- The middle one of three shafts that run inside each other through a robot's forearm. It drives the wrist's bend.
- Datum: rear end; distances run forward.
- Gear: bore 31.97 mm H6, 20 wide, pressed on flush with the rear end, with a 6 × 4 × 16 key as back-up.
- Outer shaft: bore 38 mm. Its needle bearings roll directly on this shaft at 44–64 and 708–728 mm.
- Inner shaft: 18 mm. It runs in two needle cups, 24 outside and 16 long, pressed into this shaft, the front one with a 3 mm seal ring ahead of it.
- Wrist: splined socket, ISO 14 6 × 28 × 32, from 834 to 862 mm. The wrist slides on and off.
- Load: up to 50 N m at 2,800 rpm.
- Greased, closed room. 40 a year.

Needles run straight on the outside, so the surface must be hard and ground. Bought hollow shafting of 32 mm comes that way. I saw it to 860.4 mm and machine only the ends.

The bore is 23 mm, which leaves 2.5 mm round the inner shaft. Both ends are opened to 24 for the needle cups. The rear cup starts 22 mm in, beyond gear and key. The front cup and its seal ring sit just behind the splines, so their press fit doesn't lie under the spline teeth and swell them.

The splines are milled into the shaft over 30 mm, and the socket engages 26 of them. At their roots the tube is only 28 outside and 24 inside. 50 N m gives about 25 MPa of shear there. The key seat is only 2.5 mm deep, because 1.5 mm of wall remains below it. With 0.03 mm of interference the press fit carries over 100 N m. But shafting ground to h6 may be 0.016 mm under size and the gear's bore as much over, which leaves no interference at all. So the gear must be pressed on with retaining compound. On about 1,700 mm² of seat, 50 N m puts less than 2 MPa of shear on it, and such compounds hold over 10.

Between its needle bearings the shaft would whirl near 10,000 rpm, far above its speed.

The gaps between the splines have round floors, 28 mm across, because the teeth of an ISO 14 socket end on a 28 mm circle. Their edges would foul flat floors by about 0.5 mm, and the wrist wouldn't slide on. The floors are finished to f7, ISO 14's sliding fit, with corner radii of 0.2 mm at most.

CAD program (build123d, mm):

```python
"""Bend shaft."""

import math
from collections import namedtuple
from functools import cache
from build123d import *

LEAD_IN = 0.8
CENTRE = [(0, 0)]
CUT = Mode.SUBTRACT
Gear = namedtuple("Gear", "module teeth z0 z1")
Bearing = namedtuple("Bearing", "bore d width")


def broken(corners, size=LEAD_IN):
    """A turned profile with a chamfer at each corner marked "c"."""
    out = []
    for before, corner, after in zip(corners[-1:] + corners[:-1], corners, corners[1:] + corners[:1]):
        if corner[-1] != "c":
            out.append(corner)
            continue
        for other in (before, after):
            share = size / math.dist(corner[:2], other[:2])
            out.append(tuple(a + (b - a) * share for a, b in zip(corner[:2], other[:2])))
    return out


WRIST_WHEEL = Gear(2, 72, 0, 20)
Train = namedtuple("Train", "angle wheel_x d bore x0 x1")
TRAINS = {"twist": Train(72, 86, 18, 0, 68, 1003), "bend": Train(130, 107.6, 32, 23, 107.6, 968), "roll": Train(190, 129.2, 50, 38, 129.2, 878)}
SHAFT_LEAD_IN = 0.5
KEY, KEY_SUNK = (6, 4, 16), 2.5  # DIN 6885-3; it backs up a wheel's press fit
Splines = namedtuple("Splines", "count root d width length")
SPLINES, SPLINE_FILLET = {"twist": Splines(6, 14, 18, 4, 32), "bend": Splines(6, 28, 32, 7, 30), "roll": Splines(8, 46, 50, 9, 36)}, 0.2
CUP_SUNK = 22  # a rear needle cup lies beyond the wheel and its key; a front one, with its sealing ring, behind the splines
CUP_SEALS = {"bend": Bearing(18, 24, 3), "roll": Bearing(32, 39, 4)}
WHEEL_RING, WHEEL_RING_AT = Bearing(17.2, 20.7, 1.2), 18.5  # the twist wheel is pressed up to it, the others flush with their shafts
NEEDLE_18 = Bearing(18, 24, 16)
NEEDLE_32 = Bearing(32, 39, 20)
BULKHEAD_X = 830
SHAFT_RING, SHAFT_RING_X = Bearing(48.5, 53.1, 1.5), BULKHEAD_X + 2  # the roll shaft's snap ring, SW 50
SNAP_RINGS = {"twist": (WHEEL_RING, TRAINS["twist"].wheel_x + WHEEL_RING_AT), "roll": (SHAFT_RING, SHAFT_RING_X)}


def key_place(axis):
    """The middle of a shaft's key, from its rear end."""
    return TRAINS[axis].wheel_x - TRAINS[axis].x0 + WRIST_WHEEL.z1 / 2


def shaft_length(axis):
    return TRAINS[axis].x1 - TRAINS[axis].x0


def spline_gap(spline, less=0):
    """Foot, below the floor, and top of one flank of a gap that is centred on the first axis; the hub's tooth is so much less on each side."""
    half, side = math.radians(180 / spline.count), spline.width / 2 + less
    return [(x, x * math.tan(half) - side / math.cos(half)) for x in (spline.root / 2 - 1, spline.d / 2 + 1)]


def needle_cup(axis):
    """The needle bearing in each end of a hollow shaft."""
    return {"bend": NEEDLE_18, "roll": NEEDLE_32}.get(axis)


def cup_floors(axis):
    width = needle_cup(axis).width
    return CUP_SUNK + width, shaft_length(axis) - SPLINES[axis].length - CUP_SEALS[axis].width - width - 2


def ring_groove(axis):
    """The diameter and both ends of the groove for a shaft's snap ring."""
    b, x = SNAP_RINGS[axis]
    start = x - TRAINS[axis].x0
    return b.bore, start - 0.1, start + b.width


def outline(on, corners):
    """A sketch through corners; a corner's third number rounds it."""
    spots = [Vector(*c[:2]) for c in corners]
    runs = []
    for k, corner in enumerate(corners):
        at, radius = spots[k], corner[2] if len(corner) > 2 else 0
        a, b = (spots[k - 1] - at).normalized(), (spots[(k + 1) % len(spots)] - at).normalized()
        half = math.radians(a.get_angle(b)) / 2
        back = radius / math.tan(half)
        runs.append([at + a * back, at + (a + b).normalized() * (radius / math.sin(half) - radius), at + b * back] if radius else [at])
    with BuildSketch(on) as sketch:
        with BuildLine():
            for run, following in zip(runs, runs[1:] + runs[:1]):
                if len(run) == 3:
                    ThreePointArc(*run)
                if (following[0] - run[-1]).length > 1e-6:
                    Line(run[-1], following[0])
        make_face()
    return sketch.sketch


def both_sides(half):
    """A whole outline from its half beside the first axis."""
    return half + [(c[0], -c[1], *c[2:]) for c in reversed(half)]


def turned(profile, on=Plane.XY, mode=Mode.ADD):
    """Revolves corners (radius, height) about the plane's normal."""
    revolve(outline(Plane(on.origin, on.x_dir, -on.y_dir), profile), Axis(on.origin, on.z_dir), mode=mode)


def boss(d, z0, z1, on=Plane.XY, spots=CENTRE, mode=Mode.ADD):
    with Locations(*[on.location * Pos(x, y, (z0 + z1) / 2) for x, y in spots]):
        Cylinder(d / 2, z1 - z0, mode=mode)


def sleeve(bore, d, z0, z1, mode=Mode.ADD):
    turned([(bore / 2, z0), (d / 2, z0), (d / 2, z1), (bore / 2, z1)], mode=mode)


def spline_gaps(spline, z, less=0):
    foot, top = spline_gap(spline, less)
    gap = outline(Plane.XY, both_sides([foot, top])[::-1])
    with BuildSketch(Plane.XY.offset(z)) as gaps:
        with PolarLocations(0, spline.count, 180 / spline.count):
            add(gap)
        Circle(spline.root / 2 + 2 * less, mode=CUT)  # round floors, as an ISO 14 socket's teeth end on a circle
        fillet(gaps.vertices().filter_by(lambda corner: math.hypot(corner.X, corner.Y) < spline.d / 2), SPLINE_FILLET)
    return gaps.sketch


def drive_shaft(axis):
    t, cup, length = TRAINS[axis], needle_cup(axis), shaft_length(axis)
    with BuildPart() as part:
        turned(broken([(t.bore / 2, 0), (t.d / 2, 0, "c"), (t.d / 2, length, "c"), (t.bore / 2, length)], SHAFT_LEAD_IN))
        extrude(spline_gaps(SPLINES[axis], length), SPLINES[axis].length, dir=(0, 0, -1), mode=CUT)
        if cup:
            boss(cup.d, 0, cup_floors(axis)[0], mode=CUT)
            boss(cup.d, cup_floors(axis)[1], length, mode=CUT)
        if axis in SNAP_RINGS:
            d, *ends = ring_groove(axis)
            sleeve(d, t.d + 1, *ends, CUT)
        with BuildSketch(Plane.YZ.offset(t.d / 2 - KEY_SUNK)):
            with Locations((0, key_place(axis))):
                SlotOverall(KEY[2], KEY[0], rotation=90)
        extrude(amount=KEY[1], mode=CUT)
    return part.part


@cache
def make_bend_shaft():
    return drive_shaft("bend")


result = make_bend_shaft()
```
